An angle sensor sits on a servo's circuit board, far below the output gear whose angle it reads. This part carries the magnet down to it. Heights are upward from the magnet's lower face.
- Magnet: disc, 6 x 2.5 mm, magnetised across its diameter, glued in. It must stay within 0.3 mm of the output axis.
- Output gear, steel: socket 2.92 mm across with flats 1.92 mm apart, mouth at 22.9, 2.8 mm deep.
- Between them is a fixed tunnel, 3.49 mm across at 6.1 and narrowing evenly to 3.21 mm at 22.4. The part is fitted through it from below.
- Room below the tunnel: 9.8 mm across.
- It turns endlessly at up to 60 rpm with almost no torque, and may not slip.
- 50,000 a year.

Steel would disturb the magnet's field, and the torque is negligible, so this is an injection moulding in PA6-GF30. It is 25.4 mm long and slender, which makes straightness the main risk.

The shank is 3 mm at the upper shoulder and grows by its draft to 3.3 mm at the cup. The tunnel tapers alike, so the gap stays at 0.1 mm a side. If the shank leans until it touches the tunnel's lower end, the magnet moves about 0.14 mm off axis, half of what is allowed.

The upper end has two flats, 2 mm apart, and is pressed 2.5 mm into the socket with 0.08 mm of interference. It can neither slip nor add play to the reading. The magnet's cup is 8 mm across with a 6.1 mm pocket, which leaves a thin gap for glue, and its root is rounded into the shank.

The part in CadQuery (millimetres):

```python
"""Magnet spindle. z = 0 is the magnet's face. Its flatted end is pressed into the output gear up to the shoulder.

OUTPUT_Z, BOARD_Z, the heights worked out from them and the z of spindle_d count from the bottom face of the servo's case, 6.9 below the magnet's face.
"""

from math import radians, tan
import cadquery as cq

EDGE_R = 0.5
DRAFT = 0.5
WALL = 1.2
LOWER_BEARING = (5, 9, 3)
OUTPUT_Z = 26.5
RELIEF = 0.3
MAGNET_D, MAGNET_H, MAGNET_CUP_D, GLUE_GAP = 6, 2.5, 8, 0.1
CHIP_H, AIR_GAP = 1.75, 1.25  # MT6701, which asks for a gap of 0.5 to 2 and 0.3 off its axis at most
SPINDLE_D = 3
SPINDLE_FLATS = 2
SPINDLE_KEY_L = 2.5
SPINDLE_SHOULDER = OUTPUT_Z + LOWER_BEARING[2] + RELIEF
BOARD_T = 0.8
BOARD_Z = 3.1
BOARD_TOP = BOARD_Z + BOARD_T
MAGNET_Z = BOARD_TOP + CHIP_H + AIR_GAP
SLOPE = tan(radians(DRAFT))


def spindle_d(z):
    """The spindle's shank grows by its draft from the shoulder downward."""
    return SPINDLE_D + 2 * (SPINDLE_SHOULDER - z) * SLOPE


cup, shoulder = MAGNET_H + WALL, SPINDLE_SHOULDER - MAGNET_Z
pocket_r = (MAGNET_D + GLUE_GAP) / 2
lead_in = 0.2
lead_in_h = lead_in / (1 - SLOPE)  # where the 45 degree lead-in meets the drafted pocket

# Cup, shank and magnet pocket
spindle = (
    cq.Workplane("XZ")
    .polyline([
        (pocket_r + lead_in, 0),
        (MAGNET_CUP_D / 2, 0),
        (MAGNET_CUP_D / 2 - cup * SLOPE, cup),
        (spindle_d(MAGNET_Z + cup) / 2, cup),
        (SPINDLE_D / 2, shoulder),
        (0, shoulder),
        (0, MAGNET_H),
        (pocket_r - MAGNET_H * SLOPE, MAGNET_H),
        (pocket_r - lead_in_h * SLOPE, lead_in_h),
    ])
    .close()
    .revolve(360, (0, 0), (0, 1))
)

# The cup's rim and the foot of the shank
spindle = spindle.edges(
    cq.selectors.BoxSelector(
        (-MAGNET_CUP_D, -MAGNET_CUP_D, cup - 0.1),
        (MAGNET_CUP_D, MAGNET_CUP_D, cup + 0.1),
        boundingbox=True,
    )
).fillet(EDGE_R)

# A round section with two flats
key = (
    cq.Workplane("XY", origin=(0, 0, shoulder))
    .circle(SPINDLE_D / 2)
    .extrude(SPINDLE_KEY_L)
    .intersect(
        cq.Workplane("XY", origin=(0, 0, shoulder))
        .box(2 * SPINDLE_D, SPINDLE_FLATS, SPINDLE_KEY_L, centered=(True, True, False))
    )
    .faces(">Z")
    .edges()
    .chamfer(0.3)
)

result = spindle.union(key)
```
